- A lifting arm's links are pinned between pairs of steel cheeks. One of these parts closes each end of each pin and carries it in the cheek.
- Distances from the link's middle plane: bearing inner ring's back at 36; lip seal 35 x 55 x 8 from 36.5 to 44.5; cheek from 46.5 to 59.2, with a 35 mm hole.
- The cheeks' spacing varies a little after welding, and must not affect the bearings' setting.
- The pin is 29.97 mm thick, ends at 58.7 and is tapped M8.
- The part must press the inner ring endways, and give the seal a running face.
- Radial load up to about 12 kN, with the link swinging 28 degrees each way.
- Coolant mist and chips outside.
- 480 a year.

The ring has to be clamped through the cheek and not by it, so the part is a sleeve with a closed end. The sleeve, 34.95 across and 23.7 long, passes the cheek's hole and the seal and bears on the inner ring. Its 40 mm flange stands 0.5 clear of the cheek. As long as the welded pair of cheeks measures less than 119.4 over its outer faces (118.4 as drawn), an M8 screw into the pin then pulls only on sleeve and ring. A wider pair would be clamped itself, so measure it at the holes and grind it back there before the caps go in.

The 30 mm bore stops at the flange, 1 mm beyond the pin's end, so the cap can't bottom on the pin. The flange is 6 thick with a 9 mm hole.

At the cheek, 12 kN presses 35 × 12.7 mm with 27 MPa. The sleeve's wall is only 2.5 mm and the seal's lip runs on it, so I use C45. Sleeve and bore are turned in one chucking, which keeps pin and cheek hole on one axis.

CAD program (FreeCAD, mm):

```python
"""Pivot cap. z = 0 is the flange's inner face, 59.7 from the link's middle plane; +z points outward, away from the link."""

import FreeCAD as App
import Part
from FreeCAD import Vector

T13 = 12.7
CLEAR = {4: 4.5, 5: 5.5, 6: 6.6, 8: 9, 10: 11, 12: 13.5, 14: 15.5, 16: 18}
PIVOT_BEARING = (30, 55, 17, 17, 13, 5.9, 19, 16)  # 32006
SEAL_W = 8
PIN_PLAY = 0.05
BOSS_L = 89
FORK_PLAY = 2
SEAL_GAP = 0.5
CAP_H = 6
PIVOT_CAP_D, PIVOT_SLEEVE_D, PIVOT_FLOAT = 40, 35, 0.5  # a pivot cap's sleeve passes the cheek, and its flange stands clear of it
FORK = BOSS_L / 2 + FORK_PLAY  # half the room between two cheeks
CONE_BACK, PIVOT_CAP_AT = BOSS_L / 2 - SEAL_W - SEAL_GAP, FORK + T13 + PIVOT_FLOAT  # from the link's middle

PIVOT_SLEEVE_L = PIVOT_CAP_AT - CONE_BACK


def make_pivot_cap():  # its sleeve carries the pin in the cheek, runs in the seal and bears on the inner ring
    d = PIVOT_SLEEVE_D - PIN_PLAY
    flange_r, sleeve_r = PIVOT_CAP_D / 2, d / 2
    bore_r, hole_r = PIVOT_BEARING[0] / 2, CLEAR[8] / 2
    flange_c, sleeve_c = 1.5, 0.6  # chamfers

    # half section: radius, z
    section = [
        (bore_r, -PIVOT_SLEEVE_L + sleeve_c),
        (bore_r, 0),
        (hole_r, 0),
        (hole_r, CAP_H),
        (flange_r - flange_c, CAP_H),
        (flange_r, CAP_H - flange_c),
        (flange_r, 0),
        (sleeve_r, 0),
        (sleeve_r, -PIVOT_SLEEVE_L + sleeve_c),
        (sleeve_r - sleeve_c, -PIVOT_SLEEVE_L),
        (bore_r + sleeve_c, -PIVOT_SLEEVE_L),
    ]
    points = [Vector(r, 0, z) for r, z in section]
    face = Part.Face(Part.makePolygon(points + points[:1]))
    return face.revolve(Vector(0, 0, 0), Vector(0, 0, 1), 360)


result = make_pivot_cap()
Part.show(result)
```
